Service cover for the back of a bench instrument. It must come straight off with every hose and pipe still connected. 150 a year.

Datum: middle of the lower edge, outer face; x to the machine's right.
- Cabinet: 220 wide; a fixed strip begins at height 210. M4 threads at x ±100, heights 25, 110 and 195.
- Ports stand out between x −84 and 80, up to height 45. The wall that carries them is 180 wide and 55 high, just inside.
- Pipe fittings stand out between x −84 and −29.5, from 126.6 up. A fixed plate behind them spans x −91 to −25, from 123 up.
- A 60 mm fan blows in at (55, 155), with M4 screws on a 50 square. Fingers must stay out.

The fan and its dust filter weigh under 0.1 kg. People handle the edges.

To lift off past connected pipes, the cover needs openings that run out to its edges. I cut it from flat 1.5 mm 304 by laser.

- Below, a notch 172 wide and 48 high clears the ports. The wall behind overlaps it by 4 at each side and 7 above, so no finger passes.
- Above, a notch from x −88 to −28 starts at height 126 and is open at the top. The fixed plate laps it by 3.

The panel is 209.5 high, which leaves 0.5 under the strip. Ten 4.5 holes take the M4 screws, six for the panel and four for the fan.

The fan's grille is seven slots, 5 wide, too narrow for a finger. Their lengths, 28 to 54, follow the fan's circle, and they open about 1,470 mm².

The panel is too large to tumble, so its outline gets a 0.3 chamfer on both faces, and the corners at top and bottom R1.

CAD program (CadQuery, mm):

```python
"""Rear panel. Service cover, its edge broken on both faces. Origin: middle of the lower edge, on its outer face."""

import cadquery as cq

CLEAR = {2.5: 2.9, 3: 3.4, 4: 4.5, 5: 5.5, 6: 6.6}
CORNER_R = 3
WIDTH = 220
SHEET = 1.5
SHEET_EDGE, SHEET_CORNER_R = 0.3, 1  # chamfer and corner radius where a hand meets sheet that is too large to tumble
FOOT_H = 10
BASE_T = 10
FLOOR_Z = FOOT_H + BASE_T
REAR_PANEL_H = 210
FLANGE_SCREW_X = 100
REAR_SCREW_H = (25, 110, 195)
PANEL_GAP = 0.5
VENT_PITCH = 8
PORT_NOTCH = (172, 48)
FAN_X = 55
FAN_Z = 175
FAN_PITCH = 50
GRILLE_W = 5
GRILLE_SLOTS = (28, 44, 52, 54, 52, 44, 28)
PIPE_PLATE_SIZE, PIPE_PLATE_AT, PIPE_PLATE_LAP = (66, 92), (-58, 189), 3  # the rear panel's notch passes the nuts of both fittings


def about(centre, offsets):
    return [(centre[0] + u, centre[1] + v) for u, v in offsets]


def pair(centre, pitch):
    return centre - pitch / 2, centre + pitch / 2


REAR_SCREWS = [(x, h) for x in pair(0, 2 * FLANGE_SCREW_X) for h in REAR_SCREW_H]
FAN_HOLES = [(u, v) for u in pair(0, FAN_PITCH) for v in pair(0, FAN_PITCH)]


def notch(width, height, x, z):
    """A cutter through the sheet with rounded corners, centred on (x, z)."""
    return (
        cq.Workplane("XZ", origin=(x, 0, z))
        .box(width, height, SHEET, centered=(True, True, False))
        .edges("|Y")
        .fillet(CORNER_R)
    )


def rear_blank():
    """The rear panel's outline, notched round the ports and the pipe plate, its outer corners rounded."""
    return (
        cq.Workplane("XZ")
        .box(WIDTH, REAR_PANEL_H - PANEL_GAP, SHEET, centered=(True, False, False))
        .cut(notch(PORT_NOTCH[0], 2 * PORT_NOTCH[1], 0, 0))
        .cut(
            notch(
                PIPE_PLATE_SIZE[0] - 2 * PIPE_PLATE_LAP,
                PIPE_PLATE_SIZE[1],
                PIPE_PLATE_AT[0],
                PIPE_PLATE_AT[1] + PIPE_PLATE_LAP - FLOOR_Z,
            )
        )
        .edges("|Y")
        .edges("<Z or >Z")
        .fillet(SHEET_CORNER_R)
    )


# The edge is broken before the holes are cut, so the holes stay sharp
panel = rear_blank().faces("|Y").edges().chamfer(SHEET_EDGE)

# Fan grille
fan = (FAN_X, FAN_Z - FLOOR_Z)
for k, length in enumerate(GRILLE_SLOTS, -(len(GRILLE_SLOTS) // 2)):
    panel = panel.cut(
        cq.Workplane("XZ")
        .center(fan[0], fan[1] + k * VENT_PITCH)
        .slot2D(length, GRILLE_W)
        .extrude(SHEET)
    )

# Screw holes
panel = panel.cut(
    cq.Workplane("XZ")
    .pushPoints(REAR_SCREWS + about(fan, FAN_HOLES))
    .circle(CLEAR[4] / 2)
    .extrude(SHEET)
)

result = panel
```
